- 45-tooth wheel in the second reduction of a servo, 1,270 rpm, greased.
- z 0 is the top of a fixed boss, 4.2 across, that stands round its axis. The boss grows from a hood 7.6 across with its top at z -1.85.
- Driving pinion: hardened steel, 12 teeth, module 0.3, 20°, shift +0.4, 8.55 away, teeth from z -2.05 to -0.05.
- It turns a hardened pinion on its own axis, whose ground hub, 3.00 across, spans z 0.05 to 2.25 and ends at the tooth shoulder. 0.09 N m at stall.
- Above z 0 another gear, 5.8 across, turns 8.55 away.
- 20,000 a year are needed.

The teeth have to mesh below the top of the boss, while the hub that carries the wheel starts above it. So the wheel is a dish: a toothed disc 1.3 thick from z -1.65, a recess 4.7 across and 1.85 deep over the boss, and a collar 7 across up to the pinion's shoulder. The disc runs 0.2 above the hood.

Stall puts 0.09 / 0.00675 = 13 N on a tooth, about 100 MPa at its root. Brass carries that, cuts cleanly and runs well against hardened steel, so the wheel needs no heat treatment. It is turned, reamed and hobbed.

The bore is 2.97, a press fit 0.03 tight over 2.05 of length. The steel hub stands 0.15 proud of the brass and takes the thrust on the boss.

The model, in FreeCAD:

```python
"""Wheel B, the same way up as in the brief. Here z 0 is the underside of the toothed disc, z -1.65 in the brief.

END_BOSS_Z, WHEEL_B_Z and GEAR_B_Z are heights in the servo, where the top of the boss is at 26.6.
"""

import FreeCAD as App
import Part
from FreeCAD import Vector
from math import acos, cos, pi, radians, sin, tan

FAST_STAGE = (0.3, 12, 45, 0.4, 20)  # module, pinion teeth, wheel teeth, the shift that the pinion gains and the wheel gives up, pressure angle
BACKLASH = 0.015
END_FLOAT = 0.2  # of the wheel and its pinion along their axis; a quarter of it is drawn under the hub
THRUST, PRESS = 0.15, 0.03  # hubs stand proud of their wheels; interference of a pressed wheel
HUB_D = 3
HUB_B_L = 2.2
DISH_D, DISH_HUB_D = 4.7, 7  # the recess over the boss, and the collar
WHEEL_B_W = 1.3
END_BOSS_Z = 26.6
WHEEL_B_Z = 24.95
GEAR_B_Z = END_BOSS_Z + END_FLOAT / 4
DISH_B = GEAR_B_Z + THRUST - WHEEL_B_Z


def tip_radius(gear):
    module, teeth, shift, _ = gear
    return module * (teeth / 2 + 1 + shift)


def wheel_of(stage):
    return stage[0], stage[2], -stage[3], stage[4]


def gear_plan(gear, backlash=BACKLASH):
    """An involute spur gear with a tooth on +x."""
    module, teeth, shift, pressure_angle = gear
    alpha, pitch_r = radians(pressure_angle), module * teeth / 2
    base_r, tip_r, root_r = pitch_r * cos(alpha), tip_radius(gear), pitch_r - module * (1.25 - shift)
    foot_r, thickness = max(base_r, root_r), module * (pi / 2 + 2 * shift * tan(alpha)) - backlash
    radii = [foot_r + (tip_r - foot_r) * (k / 4) ** 1.5 for k in range(5)]

    def half(r):
        roll = acos(min(1, base_r / r))
        return thickness / (2 * pitch_r) + tan(alpha) - alpha - tan(roll) + roll

    def at(r, angle):
        return Vector(r * cos(angle), r * sin(angle), 0)

    edges, step = [], 2 * pi / teeth
    for middle in (k * step for k in range(teeth)):
        sides = []
        for side in (-1, 1):
            rising = []
            if root_r < base_r:
                rising.append(Part.LineSegment(at(root_r, middle + side * half(foot_r)), at(foot_r, middle + side * half(foot_r))).toShape())
            flank = Part.BSplineCurve()
            flank.interpolate([at(r, middle + side * half(r)) for r in radii])
            rising.append(flank.toShape())
            sides.append(rising)
        tip = Part.Arc(at(tip_r, middle - half(tip_r)), at(tip_r, middle), at(tip_r, middle + half(tip_r))).toShape()
        root = Part.Arc(at(root_r, middle + half(foot_r)), at(root_r, middle + step / 2), at(root_r, middle + step - half(foot_r))).toShape()
        edges += sides[0] + [tip] + sides[1][::-1] + [root]
    return Part.Face(Part.Wire(edges))


width = WHEEL_B_W
dish = DISH_B
hub_l = HUB_B_L
bore = HUB_D - PRESS
backlash = BACKLASH

part = gear_plan(wheel_of(FAST_STAGE), backlash).extrude(Vector(0, 0, width))
height = dish + hub_l - THRUST
part = part.fuse(Part.makeCylinder(DISH_HUB_D / 2, height)).removeSplitter()
part = part.cut(Part.makeCylinder(DISH_D / 2, dish))
part = part.cut(Part.makeCylinder(bore / 2, height))

result = part
Part.show(result)
```
